- The eye at the fixed end of a grapple's hydraulic cylinder. It swings on a 50 mm pin that also carries one of the shells.
- Datum: the pin's axis and the cylinder's centre plane.
- Two bronze bushes, 56 mm outside and 50 mm long, sit in it, one from each end.
- The shell's hubs begin 58.7 mm each side of the centre plane.
- The cylinder's end cap has a round neck of 44.6 mm, whose face stands 32 mm from the pin's axis. The eye is joined to it.
- A grease nipple with an M10 × 1 thread must be reachable on the side away from the cylinder.
- Load: 140 kN of thrust toward the pin at 220 bar, and 105 kN of pull when opening.
- Outdoors, in grit. 200 a year.

Thrust passes from the cap's neck through the eye's wall into two bushes, at about 140,000 / (50 × 100) = 28 MPa on the pin, grease grooves aside.

The eye is 116 mm long, which leaves 0.7 mm to the shell's hub on each side. The bushes fill 100 mm of it. The 16 mm between them is a grease chamber, and one nipple in the middle feeds both.

With 70 mm outside and a 56 mm bore the wall is 7 mm, enough for the nipple's thread. Toward the cylinder a flat is milled 32 mm from the axis, 3 mm into the round, so that the neck stands square for welding. It leaves 4 mm of wall above the bush.

S355 hollow bar saves most of the boring and welds well to the cap. The bushes' seat is bored after that weld, which would otherwise distort it.

The part in CadQuery (millimetres):

```python
"""Base eye.

The origin is on the pin's axis, at one end of the eye. z runs along the pin,
the cylinder's centre plane is at z = 58, and the cylinder lies toward +x.
"""

import cadquery as cq

M10_FINE = (10, 1)
BOSS_D = 70
PIVOT_SEAT = 56
ROD_D = 45
EYE_L = 116
BASE_SEAT = 32


def sleeve(outer, inner, length, size=1):
    return (
        cq.Workplane("XY")
        .circle(outer / 2)
        .circle(inner / 2)
        .extrude(length)
        .faces("|Z")
        .edges()
        .chamfer(size)
    )


outer = BOSS_D
bore = PIVOT_SEAT
length = EYE_L
seat = BASE_SEAT

spot_face = cq.Workplane("YZ", origin=(seat, 0, length / 2)).circle(ROD_D / 2).extrude(15)
drilled = cq.Workplane("YZ", origin=(-outer / 2, 0, length / 2)).circle(M10_FINE[0] / 2).extrude(outer / 2)

eye = sleeve(outer, bore, length).cut(spot_face).cut(drilled)

result = eye
```
